In an aluminium robot forearm this part holds the bearing that locates a pack of nested shafts, and the seal behind that bearing. The shafts are assembled on the bench, with this part on them, and slid in from the front. The forearm has a 50 mm bore ending in a floor with a 40 mm opening for the shafts; counted forwards from that floor, the seal 25 × 35 × 7 lies from 2 to 9 mm and the ball bearing 25 × 42 × 9 from 11 to 20 mm. A screw with a 4 mm dog, 3 mm long, comes through the forearm's wall at 6 mm to hold the part in place. Mitre gears push the shafts backwards with up to 400 N. The forearm warms in use. 400 a year.

An aluminium seat would grow away from the bearing as the arm warms. A C45 steel ring grows with it and keeps the press fit.

Outside it measures 49.98 mm, so it slides into the 50 mm bore, with a chamfered rear edge to lead it in. It is 24 mm long. The thrust goes from the bearing onto an internal shoulder and through the rear face into the forearm's floor, so the screw never carries it. The screw's dog enters a groove 4.15 mm wide and 2 mm deep. This runs all round, so the ring need not be turned to find it.

Inside, the 42 mm bearing seat has a circlip groove in front, which holds the bearing while the pack is handled. Behind the shoulder a 35 mm bore takes the seal, up to a 30 mm lip. Every feature is round, so seats and outside are turned in one holding and run true to each other.

The part in FreeCAD (millimetres):

```python
"""Bearing cartridge. z runs backwards: the front face is at z = 58, the rear face, on the forearm's floor, at z = 82."""

import FreeCAD as App
import Part
from FreeCAD import Vector

LEAD_IN = 0.5
EDGE = 0.3
FLOATING = 0.02
B6905_D, B6905_WIDTH = 42, 9
BORE_CLIP_42_D, BORE_CLIP_42_T, BORE_CLIP_42_GROOVE_D, BORE_CLIP_42_GROOVE_W = 42, 1.75, 44.5, 1.85
B_SEAL_D = 35
BIG_MITRE_MOUNT = 62
CARTRIDGE_D, CARTRIDGE_Y, CARTRIDGE_LIP, B_SEAL_Y = 50, (58, 82), 30, 80
LOCK_Y = 76
LOCK_GROOVE_BORE, LOCK_GROOVE_D, LOCK_GROOVE_WIDTH = 46, CARTRIDGE_D, 4.15
CARTRIDGE_GROOVE = (BIG_MITRE_MOUNT - BORE_CLIP_42_T, BIG_MITRE_MOUNT - BORE_CLIP_42_T + BORE_CLIP_42_GROOVE_W)


def turned(points):
    """Revolves (radius, height) about the z axis."""
    corners = [Vector(r, 0, z) for r, z in points]
    face = Part.Face(Part.makePolygon(corners + corners[:1]))
    return face.revolve(Vector(0, 0, 0), Vector(0, 0, 1), 360)


def sleeve(bore, d, start, end):
    return turned([(bore / 2, start), (d / 2, start), (d / 2, end), (bore / 2, end)])


def cartridge_outline():
    (front, back), r = CARTRIDGE_Y, (CARTRIDGE_D - FLOATING) / 2
    return [(r - LEAD_IN, front), (r, front + LEAD_IN), (r, back - 2 * LEAD_IN), (r - 2 * LEAD_IN, back)]


def cartridge_bore():
    (front, back), seat, seal, shoulder = CARTRIDGE_Y, B6905_D / 2, B_SEAL_D / 2, BIG_MITRE_MOUNT + B6905_WIDTH
    return [(seat + EDGE, front), (seat, front + EDGE), (seat, shoulder), (seal + LEAD_IN, shoulder), (seal, shoulder + 3 * LEAD_IN), (seal, B_SEAL_Y), (CARTRIDGE_LIP / 2, B_SEAL_Y), (CARTRIDGE_LIP / 2, back)]


cartridge = turned(cartridge_outline() + cartridge_bore()[::-1])
cartridge = cartridge.cut(sleeve(2 * BORE_CLIP_42_D - BORE_CLIP_42_GROOVE_D, BORE_CLIP_42_GROOVE_D, *CARTRIDGE_GROOVE))
cartridge = cartridge.cut(sleeve(LOCK_GROOVE_BORE, LOCK_GROOVE_D, LOCK_Y - LOCK_GROOVE_WIDTH / 2, LOCK_Y + LOCK_GROOVE_WIDTH / 2))

result = cartridge
Part.show(result)
```
